- Output rod of a small linear drive in a robot forearm. It passes the ball nut's force on, and keeps the nut from turning.
- Datum: the nut's upper face, where the rod begins. The nut has a nose threaded M6 × 0.5, 2.5 mm long.
- The screw is 4 mm thick, 1 mm lead, and rises up to 27 mm past that face.
- The nut travels 27 mm in an 8 mm bore, which narrows to 7.5 mm near the top: 2.1 mm above the datum when the nut is at the top of travel.
- A fixed bronze bush, 3 mm long, guides the rod: 5.52 mm bore with a flat 2.53 mm from the axis, and 0.8 mm rounds where the two meet. At the top of travel its lower face is 5.5 mm above the datum.
- The housing ends 36.5 mm above the datum at the bottom of travel. The load's M3 stud, 4.1 mm long, must screw on above it.
- Peak 240 N in line; or 190 N with 17 N sideways, up to 34 mm beyond the bush.
- 760 a year.

The screw has to go somewhere as the nut comes down, so the rod is hollow: a 4.1 mm bore, 27.6 mm deep. With 5.47 mm outside, the wall is 0.69 mm, and 0.45 mm at the flat. In aluminium that would be thin for a sliding part; I take 303 stainless, which also turns well at 760 a year. 240 N on 9.9 mm² is 24 MPa, and the worst sideways case comes to about 75 MPa.

The flat runs the whole sliding length and meets the bush's flat, which stops the nut from turning. Its edges are drawn sharp and clear the bush's rounds by only 0.007 mm, so they must be broken by 0.1 mm. The foot is wider. Its first 1.6 mm, at 7.96 mm, slides in the 8 mm bore, so the rod is guided at two places. Above that it is 7.4 mm to enter the narrow part, and its shoulder meets the bush at the end of travel.

At 37 mm long the rod stands 0.5 mm clear of the housing at the bottom, where its M3 thread takes the stud.

The part in build123d (millimetres):

```python
"""Rod. Screws onto the nut, and loads it along its axis only; the ball screw runs up into it."""

from build123d import *

PLAY = 0.2  # left under the bore's step at the end of the stroke
PITCHES = {1.6: 0.35, 2: 0.4, 2.5: 0.45, 3: 0.5, 4: 0.7, 5: 0.8, 6: 1}
DECK = 11
TUBE_BORE = 8
BORE_END, NECK_BORE = 3.6, 7.5  # where the housing's bore steps down, and to what; this height, NOSE, NUT_LOW and BUSH_Z count from a level 11 below the housing's upper end
NOSE = DECK
SPINDLE = 4
NUT_THREAD = 6
STROKE = 27
NUT_LOW = -35.5
NUT_LENGTH = 10
ROD, ROD_FLAT, ROD_LENGTH, ROD_BORES, ROD_BUSH = 5.5, 2.5, 37, (4.2, 27.6), (7, 3)  # the rod is thick enough for the screw to have room inside it
BUSH_Z = NOSE - 1 - ROD_BUSH[1]
ROD_FOOT = BUSH_Z - 0.05 - (NUT_LOW + NUT_LENGTH + STROKE)  # meets the bush at the end of the stroke
ROD_LAND = BORE_END - PLAY - (NUT_LOW + NUT_LENGTH + STROKE)  # the part of the foot that slides in the housing's bore
Z = Vector(0, 0, 1)
CUT = Mode.SUBTRACT
BASE = (Align.CENTER, Align.CENTER, Align.MIN)


def peg(d, at, along, length, mode=Mode.ADD):
    with Locations(Plane(at, z_dir=along)):
        Cylinder(d / 2, length, align=BASE, mode=mode)


def hole(d, at, along, depth, lead_in=0):
    peg(d, at, along, depth, CUT)
    if lead_in:
        with Locations(Plane(at, z_dir=along)):
            Cone(d / 2 + lead_in, d / 2, lead_in, align=BASE, mode=CUT)


def thread(d, at, along, depth, pitch=None, drilled=None, male=False):
    """A thread as the product lists it; a blind one is drilled on to that depth."""
    at, pitch = Vector(at), pitch or PITCHES[d]
    return {"male": male, "d": d, "pitch": pitch, "from": tuple(at), "to": tuple(at + Vector(along).normalized() * depth), **({"drilled": drilled} if drilled else {})}


def tap(threads):
    for t in threads:
        way = Vector(t["to"]) - Vector(t["from"])
        hole(t["d"], t["from"], way, way.length)
        if "drilled" in t:
            hole(round(t["d"] - t["pitch"] + 0.001, 2 if t["d"] <= 3 else 1), t["from"], way, t["drilled"])


def block(x0, x1, y0, y1, z0, z1, mode=Mode.ADD, at=Location()):
    with Locations(at * Pos((x0 + x1) / 2, (y0 + y1) / 2, (z0 + z1) / 2)):
        Box(abs(x1 - x0), abs(y1 - y0), abs(z1 - z0), mode=mode)


def outline(*corners):
    """A flat face; a corner is (a, b), or (a, b, radius) where it is rounded."""
    face = Face(Wire.make_polygon([c[:2] for c in corners]))
    for a, b, radius in (c for c in corners if len(c) > 2):
        face = face.fillet_2d(radius, [face.vertices().sort_by_distance((a, b, 0))[0]])
    return face


def turn(*profile, mode=Mode.ADD):
    """Revolves corners (radius, z) about z."""
    revolve(Plane.XZ.location * outline(*profile), Axis.Z, mode=mode)


ROD_THREADS = [thread(NUT_THREAD, (0, 0, 0), Z, 3.4, 0.5), thread(3, (0, 0, ROD_LENGTH), -Z, 5)]

r, land, foot = ROD / 2 - 0.015, TUBE_BORE / 2 - 0.02, NECK_BORE / 2 - 0.05
with BuildPart() as part:
    turn((0, 0), (land, 0), (land, ROD_LAND - (land - foot)), (foot, ROD_LAND), (foot, ROD_FOOT), (r, ROD_FOOT), (r, ROD_LENGTH - 0.2), (r - 0.2, ROD_LENGTH), (0, ROD_LENGTH))
    block(-ROD_FLAT, -5, -5, 5, ROD_FOOT, ROD_LENGTH, CUT)
    hole(NUT_THREAD - 0.5, (0, 0, 0), Z, ROD_BORES[0])
    hole(SPINDLE + 0.1, (0, 0, 0), Z, ROD_BORES[1])
    hole(2.5, (0, 0, 0), Z, ROD_LENGTH)
    tap(ROD_THREADS)

result = part.part
```
